This is the lower shell of a drone's nose. It carries the main board and keeps spray out.

Coordinates: x from the middle, y aft, z above the floor, in mm.
- Main board, 196 x 88: M3 screws at (±59, -210), (±88, -226) and (±88, -284), underside at z 614.
- Crossbeam: a top face that rises aft by 7.5 degrees, with M4 threads at (±104, -219, 600) and (±145, -231, 599). Its top front edge is at y -237 between x ±110, and at y -271 beyond x ±127.
- Upper shell: seam at z 612, 330 wide, from y -395 to -168. Its screws come from below at (±154, -181), where the posts meet it at z 628, and at (±74, -338), where they meet it at z 644.
- Battery: drops in behind the nose, within x ±124, with its front at y -191.
- Arm leads: seals for 20 mm holes in the back wall, at x ±24 and ±72, z 566. One 8 mm grommet at x 48.
- Camera: looks forward at z 578, through a glued window of 116 x 40.
- Radar lead: M12 gland at (0, -262).

Sunlight, detergent and knocks are normal. 300 a year.

The shell has a curved front, bosses and a seam on one part, so it is injection-moulded. ASA stands sunlight. The wall is 2.8 mm, with 1.5 degrees of draft on the outer walls and 2 degrees on the tub.

Six bosses carry the board at z 614, with 4 mm holes for melted-in M3 inserts. Wells from below core the tall bosses and the four screw posts, so that no thick lumps sink or cool slowly.

The underside follows the crossbeam's pitched face and is screwed down there. Ahead of the crossbeam, a tub drops to z 524 and makes room for leads and camera. Its lowest point has a 6 mm drain.

A tongue 2.5 mm high runs round the seam and carries a sealing cord. The window's opening is about 6.5 mm smaller than the window on every side, which leaves a land for the glue. The back wall takes the four lead seals and the grommet.

The model, in CadQuery:

```python
"""Nose bottom."""

import math
import cadquery as cq

PITCH, FRAME_Z = 7.5, 503
BEAM_Y, BEAM_Z = 226, 90  # a crossbeam from the frame's middle
BEAM_HALF = 35
GROMMET = (20, 15, 25, 3)
LEAD_GROMMET = (8, 3.6, 10, 2.8)
GLAND_HOLE = 12.2
COVER_SCREWS = ((104, 22), (145, 10))
SEAM_Z, DECK_Z, CROWN_Z, NOSE_WALL, NOSE_DRAFT = 612, 648, 692, 2.8, 1.5
NOSE_OUTLINE = ((71, -400), (114, -303), (165, -291), (165, -168), (129, -168), (129, -197))
NOSE_ARC_Y, NOSE_ARC_R, CHIN_TILT, CHIN_Z = -261, 134, 9, 604
TUB = ((122, -420), (122, -274), (105, -239))
TUB_WINGS, WING_Z = ((162, -318), (142, -274)), 560
KEEL = ((-420, 564), (-322, 524), (-290, 543), (-220, 543))
WINDOW = (116, 40)
WINDOW_Z = 578
NOSE_SCREWS = ((154, -181, 628, 17), (74, -338, 644, 21.5))  # place, height of the joint, depth of the pilot hole in the upper shell
NOSE_GROMMETS, NOSE_GROMMET_Z, RADAR_GLAND = (24, 72), 566, (0, -262)
BOARD_Z = 614
BOARD_SCREW = (59, -210)
TRAY_POSTS = ((88, -226), (88, -284))
SEAM_TONGUE = 2.5
PUMP_GROMMET_X = 48
UP = (0, 0, 1)
DOWN = (0, 0, -1)
STANDS = (True, True, False)
SIDES = (-1, 1)
CLEARANCE = {3: 3.4, 4: 4.5, 5: 5.5, 6: 6.6, 8: 9}


def tan(angle):
    return math.tan(math.radians(angle))


def spot(frame, *point):
    return (frame * cq.Location(point)).toTuple()[0]


def whole(half):
    return [*half, *((-x, y) for x, y in reversed(half) if x)]


BEAM = cq.Location((0, 0, FRAME_Z), (1, 0, 0), PITCH) * cq.Location((0, -BEAM_Y, BEAM_Z))


def drill(d, depth, out, at):
    """Cutters for through holes of one size in one face; out: the face's normal."""
    out = cq.Vector(out)
    return cq.Workplane().newObject(
        [cq.Solid.makeCylinder(d / 2, depth + 1, cq.Vector(p) + out * 0.5, out * -1) for p in at]
    )


def pins(r, length, x, y, top):
    """A pair of cylinders that hang from their top."""
    return (
        cq.Workplane(origin=(0, 0, top))
        .pushPoints([(s * x, y) for s in SIDES])
        .circle(r)
        .extrude(-length)
    )


def cones(bottom_r, top_r, length, x, y, top):
    """A pair of cones that hang from their top."""
    cone = cq.Solid.makeCone(top_r, bottom_r, length, cq.Vector(0, 0, 0), cq.Vector(DOWN))
    return (
        cq.Workplane(origin=(0, 0, top))
        .pushPoints([(s * x, y) for s in SIDES])
        .eachpoint(cone)
    )


def inset(points, by):
    """The polygon with each side moved inward."""
    p = [cq.Vector(*q) for q in points]
    turn = math.copysign(1, sum(a.cross(b).z for a, b in zip(p, p[1:] + p[:1])))
    normals = [cq.Vector(UP).cross(b - a).normalized() * turn for a, b in zip(p, p[1:] + p[:1])]
    return [(q + (m + n) * (by / (1 + m.dot(n)))).toTuple()[:2] for q, m, n in zip(p, normals[-1:] + normals, normals)]


def drafted(points, z, z0, z1, slope, wall=0):
    """A prism from z0 to z1 that has this outline at z, and leans in by slope for each mm upward."""
    wires = [
        cq.Wire.makePolygon([cq.Vector(x, y, h) for x, y in inset(points, wall + slope * (h - z))], close=True)
        for h in (z0, z1)
    ]
    return cq.Workplane(obj=cq.Solid.makeLoft(wires, True))


def nose_walls(z0, z1, wall):
    """The outline drawn up or down from the seam, with its draft and its round front."""
    slope = tan(NOSE_DRAFT) * (1 if z0 + z1 > 2 * SEAM_Z else -1)
    r0, r1 = (NOSE_ARC_R - wall - slope * (z - SEAM_Z) for z in (z0, z1))
    cone = cq.Solid.makeCone(r0, r1, z1 - z0, cq.Vector(0, NOSE_ARC_Y, z0), cq.Vector(UP))
    front = (
        cq.Workplane(origin=(0, -390, z0))
        .box(200, 80, z1 - z0, centered=STANDS)
        .cut(cq.Workplane(obj=cone))
    )
    return drafted(whole(NOSE_OUTLINE), SEAM_Z, z0, z1, slope, wall).cut(front)


CHIN = cq.Location((0, NOSE_ARC_Y, CHIN_Z), (1, 0, 0), CHIN_TILT)
CHIN_R = (NOSE_ARC_R - 0.4) * math.cos(math.radians(CHIN_TILT))
WELL_TOPS = [(x, y, z, 4.5) for x, y, z, _ in NOSE_SCREWS] + [(*TRAY_POSTS[1], BOARD_Z - 8, 3.2)]
BOSSES = ((*BOARD_SCREW, 9.5), (*TRAY_POSTS[0], 11.5), (*TRAY_POSTS[1], 7.5))  # with the depth of each hole


def nose_bottom_body(wall=0):
    keel = (
        cq.Workplane("YZ")
        .polyline(inset([*KEEL, (KEEL[-1][0], CROWN_Z), (KEEL[0][0], CROWN_Z)], wall))
        .close()
        .extrude(200, both=True)
    )
    # the tub lies on the crossbeam
    over_beam = (
        cq.Workplane(cq.Plane(BEAM * cq.Location((0, -40, BEAM_HALF + wall))))
        .box(400, 320, 60, centered=STANDS)
    )
    tub = (
        drafted(whole(TUB), CHIN_Z, 510, DECK_Z, -tan(2), wall)
        .intersect(keel)
        .union(drafted(whole(TUB_WINGS), CHIN_Z, WING_Z + wall, 620, -tan(2), wall + 0.5))
        .union(over_beam)
    )
    chin = (
        cq.Workplane(origin=(0, -385, 560))
        .box(200, 90, 120)
        .cut(cq.Workplane(cq.Plane(CHIN)).circle(CHIN_R - wall).extrude(150, both=True))
    )
    body = nose_walls(515, DECK_Z - 2 if wall else SEAM_Z, wall).intersect(tub).cut(chin)
    if not wall:
        body = body.union(nose_walls(SEAM_Z - 1, SEAM_Z + SEAM_TONGUE, NOSE_WALL / 2 + 0.1))  # tongue
        for x, y, top in [(x, y, BOARD_Z) for x, y, _ in BOSSES] + [p[:3] for p in NOSE_SCREWS]:
            body = body.union(pins(7.6, top - SEAM_Z + 1, x, y, top))
    # wells core the tall bosses from below
    for x, y, top, r in WELL_TOPS:
        r += wall * 0.8
        body = body.cut(cones(r + 2.2, r, 125, x, y, top - (0 if wall else NOSE_WALL)))
    return body


def nose_bottom_room():
    room = nose_bottom_body(NOSE_WALL)
    for x, y, depth in BOSSES:
        room = room.cut(cones(4.3, 4, depth + 1.5, x, y, BOARD_Z))
        room = room.union(pins(2, depth, x, y, BOARD_Z))  # for M3 inserts
    for x, y, z, _ in NOSE_SCREWS:
        room = room.union(pins(2.3, NOSE_WALL + 1, x, y, z))
    gland = (
        cq.Workplane(origin=(*RADAR_GLAND, KEEL[-1][1] - 1))
        .circle(GLAND_HOLE / 2)
        .extrude(NOSE_WALL + 2)
    )
    return room.union(gland)


def window_prism(grow, near, far, draft=1):
    """The window's outline drawn forward; with a positive draft it widens toward the front."""
    def section(g):
        return cq.Sketch().rect(WINDOW[0] + 2 * g, WINDOW[1] + 2 * g).vertices().fillet(13 + g).reset()

    length = near - far
    return (
        cq.Workplane("XZ", origin=(0, near, WINDOW_Z))
        .placeSketch(
            section(grow),
            section(grow + length * tan(draft)).moved(cq.Location((0, 0, length))),
        )
        .loft(ruled=True)
    )


WINDOW_OPENING = (-7, -362, -440)
TUB_BACK = TUB[-1][1] - (CHIN_Z - NOSE_GROMMET_Z) * tan(2)
TUB_OUT = (0, math.cos(math.radians(2)), -math.sin(math.radians(2)))
NOSE_HOLES = [
    drill(GROMMET[0], NOSE_WALL + 1, TUB_OUT, [(s * x, TUB_BACK, NOSE_GROMMET_Z) for x in NOSE_GROMMETS for s in SIDES]),
    drill(CLEARANCE[4], NOSE_WALL, cq.Plane(BEAM).zDir, [spot(BEAM, s * x, y, BEAM_HALF + NOSE_WALL) for s in SIDES for x, y in COVER_SCREWS]),
    drill(LEAD_GROMMET[0], NOSE_WALL + 1, TUB_OUT, [(PUMP_GROMMET_X, TUB_BACK, NOSE_GROMMET_Z)]),
    drill(6, NOSE_WALL + 3, DOWN, [(0, *KEEL[1])]),  # the last one drains the keel
]

shell = nose_bottom_body().cut(nose_bottom_room()).cut(window_prism(*WINDOW_OPENING))
for holes in NOSE_HOLES:
    shell = shell.cut(holes)

result = shell
```
